Six short posts carry the fixed table of a foam cutter, at 720 posts a year. Each fills the 85 mm between a 30 mm wide frame bearer below and a 30 mm wide table bearer above. From below, the M8 stud of a levelling foot comes up through the bearer on the post's axis and stands 11 mm above it. From above, an M8 table screw on the same axis reaches 18 mm into the post. The worst post carries 330 N straight down, and the table must be removable.

The post is a strut with a thread in each end, and 330 N is almost nothing: on only 100 mm² of metal it would be 3.3 MPa. What counts is a square end and a thread on the axis.

A length of 30 x 30 slotted profile in 6063-T6 gives both. It covers the full width of the two bearers, and its 6.8 mm core is the tapping size for M8. So the piece is sawn to 85 mm, tapped 22 mm deep at both ends and anodised, with no drilling.

The 22 mm leaves 4 mm beyond the table screw's tip, so the screw clamps before it bottoms. The foot's stud engages 11 mm, nearly one and a half diameters, and only has to hold the post down on its bearer.

CAD program (CadQuery, mm):

```python
"""Table post. It lies along x with its middle at the origin; +x is up in the machine."""

import cadquery as cq

CELL, SLOT, LIP, SLOT_ROOM, SLOT_DEPTH, SLOT_FLOOR = 30, 8.2, 2.1, 16.5, 9, 9.4
CORE, PROFILE_WALL, PROFILE_R = 6.8, 1.5, 1.5  # core hole for M8
CORE_THREAD = 22  # depth of M8 in the cores of upright bars
POST_L = 85  # under the table

half, knee = CELL / 2, CELL / 2 - SLOT_DEPTH + (SLOT_ROOM - SLOT_FLOOR) / 2
flank = [(SLOT / 2, half), (SLOT / 2, half - LIP), (SLOT_ROOM / 2, half - LIP), (SLOT_ROOM / 2, knee), (SLOT_FLOOR / 2, half - SLOT_DEPTH)]
void = half - SLOT_ROOM / 2 - 2 * PROFILE_WALL
void_pitch = CELL - 2 * PROFILE_WALL - void

bar = cq.Workplane("YZ").rect(CELL, CELL).extrude(POST_L / 2, both=True).edges("|X").fillet(PROFILE_R)

slot = (
    cq.Workplane("YZ")
    .polyline([(-x, y) for x, y in flank] + flank[::-1])
    .close()
    .extrude(POST_L / 2, both=True)
)
for angle in (0, 90, 180, 270):
    bar = bar.cut(slot.rotate((0, 0, 0), (1, 0, 0), angle))

voids = (
    cq.Workplane("YZ")
    .rarray(void_pitch, void_pitch, 2, 2)
    .rect(void, void)
    .extrude(POST_L / 2, both=True)
)
core = cq.Workplane("YZ").circle(CORE / 2).extrude(POST_L / 2, both=True)
bar = bar.cut(voids).cut(core)

# M8 in both ends of the core
for end in (-1, 1):
    thread = cq.Workplane("YZ", origin=(end * POST_L / 2, 0, 0)).circle(8 / 2).extrude(-end * CORE_THREAD)
    bar = bar.cut(thread)

result = bar
```
